This part closes the mechanism of a rotary switch head, backs its return spring and is the front bearing for the handle. 200,000 a year.

Taking z forward from the panel face: it sits in a 25.8 mm bore with a step at z 3.2, behind a snap ring whose rear face is at z 4.5 and whose inside is 23.8 mm across. The spring, 17 mm outside, pushes forward on it at z 8.3 with up to 30 N. The rotor's 14 mm sleeve ends at z 8.15 and must be kept from coming out when the handle is pulled with 50 N and each of two contact blocks pushes the sleeve forward with 10 N. The handle's hub, 12.6 mm and split by a 4 mm slot, turns through it and presses sideways with up to 84 N. Around it turns the handle's skirt, 19.8 mm inside, and the handle's underside is at z 9.8. Greased, dry inside, -25 to 60 °C.

The space between the spring and the turning skirt is barely 1.4 mm a side, so the part is a thin top hat. Nylon 6 suits a greased bearing and is tough in thin walls. It is injection moulded with a straight pull.

The flange is 25.7 mm across and 1.2 mm thick. It locates in the bore, and the spring holds it against the snap ring, so its 0.1 mm of play behind doesn't rattle. A pull lifts the sleeve against the spring before it reaches the cap, so the two forces don't add up: the ring sees 50 + 2 x 10 = 70 N at most.

The wall is 0.8 mm thick, drafted alike inside and out, with a 17.7 mm pocket for the spring. The crown, 1.2 mm thick, has a 12.8 mm bore: 0.1 mm a side on the hub, and smaller than the sleeve, which it keeps in with 0.15 mm of end play. With the hub's slot facing the side load, that gives 84 / (8.6 x 1.2) = 8.1 MPa there. Most corners are rounded.

CAD program (build123d, mm):

```python
"""Spring cap."""

from math import radians, tan
from build123d import *

FIT = 0.05
RUN = 0.1
DRAFT, FILLET = 1, 0.4
SLOPE = tan(radians(DRAFT))
GLAND_R = 12.9
CLIP_Z = 4.5
JOURNAL_R = 6.3
CAP_IN_R, CAP_R, CAP_SEAT_Z, CAP_T = 8.85, 9.65, 8.3, 1.2
CAP_Z, FLANGE_Z = CAP_SEAT_Z + CAP_T, CLIP_Z - CAP_T


def corners(sketch, *points):
    return [sketch.vertices().sort_by_distance(point)[0] for point in points]


bore_r, flange_r, lean = JOURNAL_R + RUN, GLAND_R - FIT, SLOPE * (CAP_Z - CLIP_Z)
with BuildPart() as cap:
    with BuildSketch(Plane.XZ) as section:
        Polygon((CAP_IN_R + lean, FLANGE_Z), (flange_r, FLANGE_Z), (flange_r, CLIP_Z), (CAP_R + lean, CLIP_Z),
                (CAP_R, CAP_Z), (bore_r, CAP_Z), (bore_r, CAP_SEAT_Z), (CAP_IN_R, CAP_SEAT_Z), align=None)
        fillet(corners(section, (CAP_IN_R, CAP_SEAT_Z), (flange_r, FLANGE_Z)), FILLET / 2)
        fillet(corners(section, (CAP_R, CAP_Z), (CAP_R, CLIP_Z), (CAP_IN_R, FLANGE_Z)), FILLET)
    revolve(axis=Axis.Z)

result = cap.part
```
